A crank's roller drives this yoke up and down, and the yoke moves a cryocooler's displacer through a rod. Measure from the crank's axis at mid-stroke and, fore and aft, from the middle of the roller's width.

- Roller: 22 mm in diameter, 7 mm wide, on a 12.5 mm radius. It enters from the front and pushes with 370 N.
- Rod: M8×1 stud, 10 mm long, pointing down from an 11.2 mm shoulder at 29 mm height.
- Guides: plastic shoes at both sides, 62.16 mm apart and 24 mm high, take 74 N each. Their lips cover 3 mm of the yoke's front edges at 6.08 mm forward, and stop it turning.
- Room: an 86 mm round chamber, a plate 6.5 mm behind and the crank 7 mm in front.

It runs in helium without oil, for 35 million cycles between services. Play at the roller must be small, or it will knock. 400 a year.

With no oil, the tracks must be hard and smooth. The roller's contact pressure is √(53 N/mm × 113,000 / (π × 11)) = 416 MPa, repeated 35 million times. The yoke is milled from 440C, hardened, and ground on its tracks and sides.

The window is 22.05 mm high, so the roller has 0.05 mm of play. It is 50 mm long, which leaves 1.5 mm beyond the roller at each end. Run-outs 24 mm high let the grinding wheel finish the tracks to 17.7 mm from the middle; the roller needs 12.5 mm. A 1.5 mm chamfer leads the roller in.

At the run-outs 6 mm of metal remains. Even as a simple beam it sees 370 × 50 / 4 / 72 = 64 MPa.

The body is 62 × 36 × 12 mm. Its 10 mm corner radii matter: square corners would strike the chamber at the ends of the stroke. The rod's thread is blind, and its drilled hole stops about 3 mm above the track.

CAD program (CadQuery, mm):

```python
"""Yoke, lying flat: Y is up, and Z points forward from the middle of the roller's width."""

from math import radians, tan
import cadquery as cq

THROW = 12.5
ROLLER_D = 22
YOKE_W, YOKE_H, YOKE_T, YOKE_R, YOKE_BOSS_W, YOKE_TOP = 62, 36, 12, 10, 16, 29
WINDOW_L, WINDOW_H = 2 * THROW + ROLLER_D + 3, ROLLER_D + 0.05
WINDOW_LEAD, RUN_OUT_W, RUN_OUT_H = 1.5, 9, 24
ROD_THREAD = 8
ROD_PITCH = 1
ROD_STUD = 10
YOKE_THREAD, YOKE_HOLE = ROD_STUD + 1.6, ROD_STUD + 3.5


def drilled(d, depth, point=140):
    """A blind hole down from z = 0, with the drill's point."""
    tip = depth + d / 2 / tan(radians(point / 2))
    return (
        cq.Workplane("XZ")
        .polyline([(0, 0), (d / 2, 0), (d / 2, -depth), (0, -tip)])
        .close()
        .revolve(360, (0, 0), (0, 1))
    )


def yoke_window():
    """Two flat tracks, with a run-out for the grinding wheel at each end."""
    x = (WINDOW_L - RUN_OUT_W) / 2
    run_outs = (
        cq.Workplane("XY", origin=(0, 0, -YOKE_T))
        .pushPoints([(-x, 0), (x, 0)])
        .slot2D(RUN_OUT_H, RUN_OUT_W, 90)
        .extrude(2 * YOKE_T)
    )
    return cq.Workplane("XY").box(2 * x, WINDOW_H, 2 * YOKE_T).union(run_outs)


boss = cq.Workplane("XY").box(YOKE_BOSS_W, YOKE_TOP, YOKE_T, centered=(True, False, True))

yoke = (
    cq.Workplane("XY")
    .box(YOKE_W, YOKE_H, YOKE_T)
    .edges("|Z")
    .fillet(YOKE_R)
    .union(boss)
    .edges("|Z")
    .edges(
        cq.selectors.BoxSelector(
            (-YOKE_BOSS_W / 2 - 1, YOKE_H / 2 - 1, -YOKE_T),
            (YOKE_BOSS_W / 2 + 1, YOKE_H / 2 + 1, YOKE_T),
        )
    )
    .fillet(5.5)
    .cut(yoke_window())
)

# leads the roller in
yoke = (
    yoke.faces(">Z")
    .edges(
        cq.selectors.BoxSelector(
            (-WINDOW_L / 2 - 1, -RUN_OUT_H / 2 - 1, YOKE_T / 2 - 0.1),
            (WINDOW_L / 2 + 1, RUN_OUT_H / 2 + 1, YOKE_T / 2 + 0.1),
        )
    )
    .chamfer(WINDOW_LEAD)
)

# blind, above the track
rod_hole = (
    drilled(ROD_THREAD - ROD_PITCH, YOKE_HOLE)
    .union(cq.Workplane("XY").circle(ROD_THREAD / 2).extrude(-YOKE_THREAD))
    .rotate((0, 0, 0), (1, 0, 0), -90)
    .translate((0, YOKE_TOP, 0))
)

result = yoke.cut(rod_hole)
```
